The deck closes the top of a robot's 58 × 105 mm metal chassis and carries its electronics, 1,000 times a year, in dry rooms. From its centre (x left, y rearward, in mm), it meets M2.5 chassis threads at (±26, ±36.3), the camera head's M2.5 screws at (±20.3, −36.7), which clamp through it with up to 240 N each, M2 board spacers at (±20, −27.6), (−6.5, 40.5) and (14, 30), and an antenna bracket with an M2 screw at (−22, 30.5) and a 2 mm locating pin at (−20.9, 34.5). The battery lies 2.2 mm below; its connector hangs from the board into the deck's plane, 9.9 wide from y 4.5 to 18.7, and is unplugged forwards by 6 mm from below, while an 8-way motor plug, 17.7 wide, must pass up at y −38.

Live solder joints lie close above this plate and a battery just below, so it should insulate. Phenolic laminate does that and stands the clamping of the head's screws. It is a flat part, drilled, countersunk and routed in one set-up, with no tool to pay for.

It is 2 mm thick. That leaves 0.85 mm under the 1.15 mm deep countersinks of the M2 screws, which are sunk from below so that nothing sticks out towards the battery.

A 22 × 29 mm window surrounds the battery's connector, with 6 mm either side and 13.5 mm ahead, where the plug needs 6 mm. A second window, 21 × 5.5 mm, passes the motor plug and its leads. The pin's hole is 2.05 mm, a slip fit, so that the bracket lifts off but cannot swivel.

The part in build123d (millimetres):

```python
"""Deck."""

from build123d import *

SIDES = (-1, 1)  # right, left
CORNERS = [(side, end) for side in SIDES for end in SIDES]  # right front, right rear, left front, left rear
CHASSIS_L = 105
CHASSIS_W = 58
CHASSIS_R = 1
RIB_Y = 36.7  # middle of the chassis' two cross ribs, on which the deck lies
FOOT_SCREWS = [(20.3 * side, -RIB_Y) for side in SIDES]
DECK_HOLES = [(26 * side, 36.3 * end) for side, end in CORNERS]
M2_CLEAR = 2.2
M25_CLEAR = 2.9
M2_SINK = 4.5
DECK_T = 2
WINDOW_W, WINDOW_L, WINDOW_R, WINDOW_Y = 21, 5.5, 2.6, -38.25  # for the motor leads and their plug
PLUG_WINDOW_W, PLUG_WINDOW_L, PLUG_WINDOW_Y = 22, 29, 5.5  # the battery's plug is reached through it from the bay
FRONT_POSTS = [(20 * side, -27.6) for side in SIDES]
REAR_POSTS = [(-6.5, 40.5), (14, 30)]
BRACKET_SCREW = (-22, 30.5)
BRACKET_PIN = (-20.9, 34.5)
PIN_SLIP = 2.05
DECK_SINKS = FRONT_POSTS + REAR_POSTS + [BRACKET_SCREW]

with BuildPart() as deck:
    with BuildSketch():
        RectangleRounded(CHASSIS_W, CHASSIS_L, CHASSIS_R)
        with Locations((0, WINDOW_Y)):
            RectangleRounded(WINDOW_W, WINDOW_L, WINDOW_R, mode=Mode.SUBTRACT)
        with Locations((0, PLUG_WINDOW_Y)):
            RectangleRounded(PLUG_WINDOW_W, PLUG_WINDOW_L, WINDOW_R, mode=Mode.SUBTRACT)
    extrude(amount=DECK_T)
    with Locations(*DECK_HOLES, *FOOT_SCREWS):
        Hole(M25_CLEAR / 2)
    with Locations(BRACKET_PIN):
        Hole(PIN_SLIP / 2)
    with Locations(*[Location((x, y, 0), (180, 0, 0)) for x, y in DECK_SINKS]):
        CounterSinkHole(M2_CLEAR / 2, M2_SINK / 2, counter_sink_angle=90)

result = deck.part
```
